- What it does: holds a wrist joint's bearing in its casting and carries the seal that keeps the grease in.
- Datum: z on the joint axis.
- Casting: end face z = 61.8, 132 mm across, twelve M4 threads on a 120 mm circle.
- Crossed roller bearing 90 x 106 x 8: its face stands at z = 62, and its outer ring is 100.7 mm across inside.
- Lip seal: 100 x 108 x 4.
- A nut 100 mm across turns inside, from z = 62.5 to 68.
- The moving casting begins at z = 68.5 with a 100 mm nose, on which the seal runs. It steps out to 108 mm at z = 75 and to 112 mm at z = 79.
- Zero mark: with the joint at its zero, a dot on the moving casting stands at -45 degrees from x, in line with one of the M4 threads.
- Gear thrust pushes the bearing outward with up to 2.4 kN.
- Paint mist and solvent reach the outside.
- Yearly quantity: 400.

Solvent wiping calls for a bare metal that doesn't rust, so the ring is turned from stainless 303 tube and drilled in a jig.

Its flat underside rests on the bearing at z = 62, 0.2 mm off the casting. The twelve screws therefore press on the bearing's outer ring. A bore of 102 mm covers 2 mm of that ring and clears the turning nut by 1 mm.

The ring is 12 mm thick. Its upper 4 mm are bored to 108 mm for the seal, which ends flush with the top at z = 74, 1 mm short of the moving casting's step. On their 120 mm circle the 4.5 mm holes leave 3.75 mm of wall to the seal's seat. The outside follows the casting at 132 mm, with a groove 2 mm wide and 1.5 mm deep. A drilled dot on the rim marks the joint's zero.

The model, in CadQuery:

```python
"""Swivel ring."""

import math
import cadquery as cq

CLEAR = {4: 4.5}  # ISO 273
KNUCKLE_FRONT = 66
KNUCKLE_END = 62
KNUCKLE_RING = 12
RING_SCREWS = (12, 120, 4)  # count, diameter, thread
LIP5 = (100, 108, 4)

SWIVEL_RING_TOP = KNUCKLE_END + KNUCKLE_RING
RING_WAIST = [
    (KNUCKLE_FRONT, KNUCKLE_END + 4),
    (KNUCKLE_FRONT - 1.5, KNUCKLE_END + 4),
    (KNUCKLE_FRONT - 1.5, KNUCKLE_END + 6),
    (KNUCKLE_FRONT, KNUCKLE_END + 6),
]
SWIVEL_RING = [
    (51, KNUCKLE_END),
    (KNUCKLE_FRONT - 1.5, KNUCKLE_END),
    (KNUCKLE_FRONT, KNUCKLE_END + 1.5),
    *RING_WAIST,
    (KNUCKLE_FRONT, SWIVEL_RING_TOP - 1),
    (KNUCKLE_FRONT - 1, SWIVEL_RING_TOP),
    (LIP5[1] / 2 + 0.3, SWIVEL_RING_TOP),
    (LIP5[1] / 2, SWIVEL_RING_TOP - 0.3),
    (LIP5[1] / 2, SWIVEL_RING_TOP - LIP5[2]),
    (51, SWIVEL_RING_TOP - LIP5[2]),
]

ring = cq.Workplane("XZ").polyline(SWIVEL_RING).close().revolve(360, (0, 0, 0), (0, 1, 0))

# screw holes, the first at half a step
count, diameter, thread = RING_SCREWS
ring = (
    ring.copyWorkplane(cq.Workplane("XY", origin=(0, 0, SWIVEL_RING_TOP)))
    .polarArray(diameter / 2, 180 / count, 360, count)
    .hole(CLEAR[thread])
)

# zero dot: a 2 mm drill with a 118 degree point, 1 mm deep
dot_z = SWIVEL_RING_TOP - 3.5
dot_tip = KNUCKLE_FRONT - 1 - 1 / math.tan(math.radians(118 / 2))
zero_dot = (
    cq.Workplane("XZ")
    .polyline([
        (KNUCKLE_FRONT + 1, dot_z),
        (KNUCKLE_FRONT + 1, dot_z + 1),
        (KNUCKLE_FRONT - 1, dot_z + 1),
        (dot_tip, dot_z),
    ])
    .close()
    .revolve(360, (0, dot_z, 0), (1, dot_z, 0))
    .rotate((0, 0, 0), (0, 0, 1), -45)
)

result = ring.cut(zero_dot)
```
